- Carries the rubber front bumper of a 50 kg ward robot and passes a touch on to two switches.
- Datum: robot's centre on the floor; x right, y rearward, z up.
- Bumper: half ring, inside radius 249; its inner lip (radius 239 to 249) lies on the carrier at z = 51.
- Guided by three 16 mm round necks at (0, -212) and (±184, -111), free between z = 47.8 and 51.2.
- Moves 12 mm rearward, and swings 1.9° each way at half stroke.
- Two return springs (8 mm outside) on 4 mm pins at x = ±32, and switch plungers at x = ±12, all at z = 60, press forward on it at y = -189.
- Keep clear in every position: casters sweeping 70 mm circles at (±86, -171); tyres at x = ±162 to ±208, from y = -79 rearward; the base plate above, whose underside is at z = 69.
- Worst knock: 0.8 m/s, 16 J, ending on the necks.
- 300 a year.

Everything but the spring face lies in one plane, so I cut the carrier from 3 mm S235, bend up one tab and zinc plate it. The sheet has 0.4 mm of play in the 3.4 mm space round the necks.

The half ring runs from radius 231 to 248.8, under the bumper's lip. The nose slot is 16.6 × 28 mm: a 16 mm neck plus 12 mm of stroke, with little side play, so it guides. The side windows are 24 × 28.4 mm, which leaves room to swing. A touch on a flank then draws the tab back too.

The rubber in front of the carrier is 7 mm thick, from radius 249 to 256, and gives about half of that. If 16 J is spent over 3.5 mm, the mean force is 4.6 kN and the peak about twice that, 9.1 kN. On one 16 × 3 mm slot end that is 190 MPa, under the steel's 235.

Between the necks the ring as drawn is too weak for that knock. Beside the casters it is only 11.6 mm wide, a section modulus of 67 mm³, and a blow there, at x = ±100 on the 184 mm from nose to side neck, bends it for good from 0.35 kN. For 9.1 kN it needs at least 1800 mm³ there. In a width of 11.6 mm that is a solid bar 80 mm high, more than there is between the bumper's lip and the floor. No steel makes up a factor of 26, and below the ring the caster wheels sweep wider still.

So no carrier within this brief takes that knock between the necks, and the choice is the lead engineer's. A box 31 mm deep and 18 mm high with 3 mm walls has 1875 mm³. It has to hang under the bumper's lip, down to z = 33, where the caster wheels sweep 89 mm circles. To make room for it, the front casters must either stand at least 33 mm further back, or sweep no more than 31 mm over the box's whole height. The first brings the robot's front support in by as much, and the caster wheels against the pivots of the drive wheels' swing arms, which must then move too. Until that is settled the carrier should not be made: the model below keeps the flat ring, and the casters as in the brief.

The tab is 84 mm wide and 19 mm high. Its 6.2 mm holes let the 4 mm pins tilt during the swing. Slots clear the caster circles through the whole stroke, and behind y = -95 only a strip outside x = ±219 remains, beyond the tyres.

The model, in OpenSCAD:

```openscad
// Bumper carrier, built with its underside on z = 0, which lies 48 above the floor. It slides on the nose hanger and floats on the side ones. A touch on a flank swings it about the far hanger, and so draws the tab back too.

$fn = 96;
eps = 0.01;

BUMPER_R = 256;
BUMPER_WALL = 6;
PLATE_Z = 69;
FRONT_CASTER = [86, -171];          // as far out as bumper and feet let it swivel
CASTER_SWEEP = 70;
CARRIER_Z = 48;
CARRIER_T = 3;
CARRIER_R = 231;
CARRIER_TAB = -189;
CARRIER_TAB_W = 84;
CARRIER_RELIEF = [219, -95];        // the corner of the room that it leaves to a tyre
CARRIER_HOLE = 6.2;                 // the holes for the guide pins
BUMP = 12;
BUMP_PLAY = [[0.6, 0], [8, 0.4], [8, 0.4]];
HANGER_NECK = 16;
NOSE_FOOT = 212;                    // anti-tip feet on hangers; the front three hangers carry the bumper too
SIDE_FOOT = [184, 111];
PLUNGER_Z = 60;
BUMP_SPRING_X = 32;

// Each point and its mirror image across the robot's middle.
function pairs(points) = [for (p = points, side = [1, -1]) [side * p.x, p.y]];

CASTERS = pairs([FRONT_CASTER]);
HANGERS = concat([[0, -NOSE_FOOT]], pairs([[SIDE_FOOT.x, -SIDE_FOOT.y]]));

t = CARRIER_T;

function arc(centre, r, from, to, steps = 24) =
    [for (i = [0 : steps]) let (a = from + (to - from) * i / steps) centre + r * [cos(a), sin(a)]];

module rounded_rectangle(size, r) {
    offset(r = r) square([size.x - 2 * r, size.y - 2 * r], center = true);
}

// A flange of the given width, bent up from the flat to an inner radius of t; the bend starts at y = 0.
module tab(width, height, t) {
    translate([-width / 2, 0, 0])
        rotate([90, 0, 90])
            linear_extrude(width)
                polygon(concat(
                    [[-t, 0]],
                    arc([0, 2 * t], 2 * t, -90, 0),
                    [[2 * t, height], [t, height]],
                    arc([0, 2 * t], t, 0, -90),
                    [[-t, t]]
                ));
}

module flat() {
    difference() {
        union() {
            difference() {
                circle(BUMPER_R - BUMPER_WALL - 1.2, $fn = 480);
                circle(CARRIER_R, $fn = 480);
                translate([-BUMPER_R, -2]) square([2 * BUMPER_R, BUMPER_R]);
            }
            translate([-CARRIER_TAB_W / 2, CARRIER_TAB - 2 * t - 36])
                square([CARRIER_TAB_W, 36]);
            for (p = pairs([[SIDE_FOOT.x + 6, -SIDE_FOOT.y - BUMP / 2]]))
                translate(p) rounded_rectangle([44, 44], 8);
            for (p = pairs([[SIDE_FOOT.x + 20, CARRIER_RELIEF.y - 6]]))
                translate(p) square([24, 12], center = true);
        }
        translate([0, CARRIER_RELIEF.y + BUMPER_R / 2])
            rounded_rectangle([2 * CARRIER_RELIEF.x, BUMPER_R], 8);
        for (p = CASTERS)
            hull()
                for (y = [0, -BUMP])
                    translate(p + [0, y]) circle(d = CASTER_SWEEP, $fn = 192);
        for (i = [0 : 2])
            translate(HANGERS[i] - [0, BUMP / 2])
                rounded_rectangle([HANGER_NECK, HANGER_NECK + BUMP] + BUMP_PLAY[i], HANGER_NECK / 2);
    }
}

difference() {
    union() {
        linear_extrude(t) flat();
        translate([0, CARRIER_TAB - 2 * t, 0])
            tab(CARRIER_TAB_W, PLATE_Z - 2 - CARRIER_Z, t);
    }
    for (p = pairs([[BUMP_SPRING_X, PLUNGER_Z - CARRIER_Z]]))
        translate([p.x, CARRIER_TAB + eps, p.y])
            rotate([90, 0, 0])
                cylinder(h = t + 2 * eps, d = CARRIER_HOLE);
}
```
